At each corner of a quadcopter, one piece must tie the lower deck to the arm and form the arm's outer socket. We need 12,000 a year. In mm: u outward from the craft's axis, v across, z up. The arm's axis passes u 0 at z -9 and rises 7 degrees.

- The arm root's liner, a flat oval, tapers from 17.6 x 8.6 at the root to 17.1 x 8.1 at its end, 73 along the axis. Your part slides over it from outside. A 2.2 x 13 screw from above pins both and the tube at 66.
- Root and upper deck end at u 50.3; beyond v ±16 the deck steps out to u 51.5. The deck's top is at z 12, the root's underside at about z -9.
- Lower deck: top at z -42, 2 thick; 2.2 x 6.5 screws from below at u 42.5, v ±9.2.
- A brace, 9.2 wide and 2.4 thick, passes through at z -36 (u 47) to -33 (u 56).
- The canopy's notch is 33.8 wide at z 11 and 29.8 at its top, z 23.3.

The motor lifts with 6 N at u 175. Expect crashes.

Lift puts 6 N x 117 mm = 0.7 N m into the foot of the socket. Glass-filled nylon takes that easily, and 12,000 a year pays for a mould. The mould opens along the arm, so bore, cells and openings all form in one pull; a pin from above makes the cross hole.

The socket tapers from 26 x 14.4 mm at the frame to 21 x 11.6 mm at its mouth. Its bore widens toward the back, which gives draft and lets it slide over the liner. Behind the socket the frame is a shell with walls about 1.4 mm thick, and webs run from socket to rim. The cells beside and under the socket have 0.8 mm radii at their floors, where the load passes.

A slot 11.2 mm wide lets the brace through with about 1 mm on each side. There is a window above the socket. The foot is 4 to 5.3 mm high, so the deck screws, which reach 4.5 mm in, stay inside it. Its holes are drilled in a jig, as they lie across the pull.

The model, in CadQuery:

```python
"""Corner frame, drawn in the arm's own frame.

The origin lies at u 0, z -9. s (x) runs outward along the arm's axis, y is v, and t (z) stands square to the axis, 7 degrees off the brief's z.
"""

import math

import cadquery as cq

DIHEDRAL, ARM_DROP = 7, -9  # the tube's slope, and where its axis meets the craft's
PLATE = 2  # all plates
LOWER_Z = -44
BAY_FLOOR = LOWER_Z + PLATE
DRAFT = 1
PLAY = 0.1
PILOT_22 = 1.8
SOCKET_MOUTH, SOCKET_SCREW, SOCKET_SEAT = 73, 66, 5.4
LINER_W, LINER_H = 17.2, 8.2
CORNER_FACE, CORNER_BACK, CORNER_RIB, CORNER_ROUND = 57.5, 50.5, 1.4, 0.8
CORNER_OUTLINE = [(12.3, -41), (18.2, -2), (13.9, 25)]  # half width, t
CORNER_FRONT = [(CORNER_FACE + 1.4, 27), (CORNER_FACE, 7.5), (CORNER_FACE, -3), (53.4, -20), (49, -31)]  # s, t
CORNER_TOE, CORNER_HEEL, CORNER_FOOT, CORNER_INSTEP = 47, 39, 4, 5.3  # u, u, height at the heel and at the frame
CORNER_REAR = [(46.5, -36), (48.6, -26), (CORNER_BACK, -14), (CORNER_BACK, 13)]  # u, z
CORNER_HOOD = [(44.5, 19), (44.5, 25)]
CORNER_WINDOW = [(9.6, 7.4), (8.8, 18.4)]
CORNER_SLOT = [(5.6, -35.7), (5.6, -8.4)]
CORNER_SCREWS = [(42.5, -9.2), (42.5, 9.2)]
SOCKET_BASE, SOCKET_WAIST, SOCKET_TIP = (26, 14.4), (23.4, 13), (21, 11.6)
ARM = cq.Location((0, 0, ARM_DROP), (0, 1, 0), -DIHEDRAL)
LEVEL = ARM.inverse  # the diagonal's level frame, seen from the arm


def on_arm(u, z):
    """s and t of a point of the diagonal plane."""
    s, _, t = (LEVEL * cq.Location((u, 0, z))).toTuple()[0]
    return s, t


def outline(points, radius=0.0, grow=0.0):
    """A polygon through the points (counterclockwise), grown all round and with its corners rounded."""
    points = [cq.Vector(*p) for p in points]
    moved = []
    for a, b, c in zip(points[-1:] + points[:-1], points, points[1:] + points[:1]):
        m, n = (way.normalized().cross(cq.Vector(0, 0, 1)) for way in (b - a, c - b))
        moved.append(b + (m + n) * (grow / (1 + m.dot(n))))
    wire = cq.Wire.makePolygon(moved, close=True)
    return wire.fillet2D(radius, wire.Vertices()) if radius else wire


def symmetric(half, radius=0.0, grow=0.0):
    """The same from the right half of an outline, listed from the bottom up."""
    return outline(half + [(-x, y) for x, y in reversed(half)], radius, grow)


def drafted(plane, profile, length, taper):
    return cq.Workplane(plane).placeSketch(cq.Sketch().face(profile)).extrude(length, taper=taper)


def across(s):
    """The plane square to the arm at s."""
    return cq.Plane.named("YZ", (s, 0, 0))


def tube_wire(w, h, s):
    return cq.Workplane(across(s)).slot2D(w, h).val()


def cross_screw_hole(s, seat, bottom=-12):
    """Counterbore and pilot hole: the screw forms its thread above and below the tube, and pins the tube in its seat."""
    start = (s, 0, seat)
    pilot = cq.Workplane("XY", origin=start).circle(PILOT_22 / 2).extrude(bottom - seat)
    return cq.Workplane("XY", origin=start).circle(4.5 / 2).extrude(30).union(pilot)


def corner_rear(shift=0.0):
    """The corner frame's back from the foot up, as s and t."""
    return [on_arm(u + shift, z) for u, z in CORNER_REAR]


def corner_foot():
    return [on_arm(CORNER_TOE, BAY_FLOOR), on_arm(CORNER_HEEL, BAY_FLOOR), on_arm(CORNER_HEEL, BAY_FLOOR + CORNER_FOOT),
            on_arm(CORNER_REAR[0][0] - 1.2, BAY_FLOOR + CORNER_INSTEP)]


def corner_core_side():
    """What is hollow from behind: the socket's bore and the room under the hood."""
    back = on_arm(CORNER_BACK, 0)[0]
    wall = cq.Workplane(cq.Plane(LEVEL * cq.Location((CORNER_BACK, 0, 0), (0, 1, 0), 90))).rect(100, 100).extrude(20)
    hood = drafted(across(44), symmetric([(16.9, 8), CORNER_OUTLINE[2]], 2, -1.4), 12, DRAFT).cut(wall)
    bore = cq.Solid.makeLoft([tube_wire(LINER_W + 0.6, LINER_H + 0.6, back - 3), tube_wire(LINER_W, LINER_H, SOCKET_MOUTH + 1)])
    grooves = [  # against sink marks
        cq.Solid.makeCone(0.85, 0.75, CORNER_FACE - back + 2, cq.Vector(back - 3, side * 8.4, 5), cq.Vector(1, 0, 0))
        for side in (1, -1)
    ]
    return [hood, bore, *grooves]


def corner_pockets(front):
    """The cells between the ribs, sunk from the front."""
    cells = (
        cq.Sketch()
        .face(symmetric(CORNER_OUTLINE, 2, -CORNER_RIB))
        .face(symmetric([(CORNER_WINDOW[0][0] + 0.4, 0), CORNER_WINDOW[1]], 3, CORNER_RIB), mode="s")
        .face(symmetric([(CORNER_SLOT[0][0], -45), (CORNER_SLOT[0][0], 0)], 0, CORNER_RIB), mode="s")
        .face(symmetric([(20, -50), (20, -34.2)]), mode="s")
        .slot(SOCKET_BASE[0] - SOCKET_BASE[1], SOCKET_BASE[1] + 0.2, mode="s")
    )
    for t, slope in ((5.2, 25), (-1.2, 0), (-7.2, -25)):  # webs from the socket to the rim
        for way in (1, -1):
            cells.push([(way * 13.5, t)]).rect(11, 1.2, angle=way * slope, mode="s").reset()

    depth, taper = 20, 0.6
    sunk = []
    for cell in cells.faces().vals():
        if cell.Area() > 4:
            rim = cell.outerWire()
            end = rim.offset2D(-depth * math.tan(math.radians(taper)), "intersection")[0]
            sunk.append(cq.Solid.makeLoft([rim, end.moved(cq.Location((0, 0, depth)))]).moved(cq.Location(front)))

    floor = corner_rear(CORNER_RIB)
    room = (
        cq.Workplane("XZ")
        .polyline([(floor[0][0] - 0.5, -36), *floor, on_arm(CORNER_BACK + CORNER_RIB, 26), (65, 28), (65, -36)])
        .close()
        .extrude(25, both=True)
    )
    pockets = cq.Workplane(obj=cq.Compound.makeCompound(sunk)).intersect(room)
    load_bearing = sorted(pockets.solids().vals(), key=lambda cell: cell.Center().z)[:-1]  # the cells beside and under the socket
    edges = [edge for cell in load_bearing for edge in cell.Edges() if edge.Center().x < front.origin.x - PLAY]
    return pockets.newObject(edges).fillet(CORNER_ROUND)


def corner_frame_moulding():
    """Ties the decks together at a corner, and carries the arm's socket."""
    side = CORNER_FRONT + corner_foot() + corner_rear() + [on_arm(*p) for p in CORNER_HOOD]
    front = cq.Plane((CORNER_FACE + 1.5, 0, 0), (0, -1, 0), (-1, 0, 0))  # faces inward

    body = (
        drafted(across(33), symmetric(CORNER_OUTLINE, 3.2, 0.3), CORNER_FACE - 31, 0.7)
        .intersect(cq.Workplane("XZ").polyline(side).close().extrude(25, both=True))
        .cut(corner_pockets(front))
    )

    flare = tube_wire(SOCKET_BASE[0] - 0.2, SOCKET_BASE[1] - 0.2, CORNER_FACE + 1)
    body = (
        body
        .union(cq.Solid.makeLoft([tube_wire(*SOCKET_BASE, CORNER_FACE - 2), flare]))
        .union(cq.Solid.makeLoft([flare, tube_wire(*SOCKET_WAIST, CORNER_FACE + 6), tube_wire(*SOCKET_TIP, SOCKET_MOUTH)]))
        .union(drafted(across(CORNER_FACE - 2), symmetric([(2.3, -8.1), (2.3, -4.6)], 1), SOCKET_SCREW - CORNER_FACE + 4.5, 0.6))
    )

    for window, radius in ((CORNER_WINDOW, 2), (CORNER_SLOT, 1)):
        body = body.cut(drafted(front, symmetric(window, radius), 29, 0.5))
    for core in corner_core_side():
        body = body.cut(core)
    return body.cut(cross_screw_hole(SOCKET_SCREW, SOCKET_SEAT))


def corner_pilots():
    return (
        cq.Workplane(cq.Plane(LEVEL * cq.Location((0, 0, BAY_FLOOR))))
        .pushPoints(CORNER_SCREWS)
        .circle(PILOT_22 / 2)
        .extrude(CORNER_INSTEP)
    )


result = corner_frame_moulding().cut(corner_pilots())
```
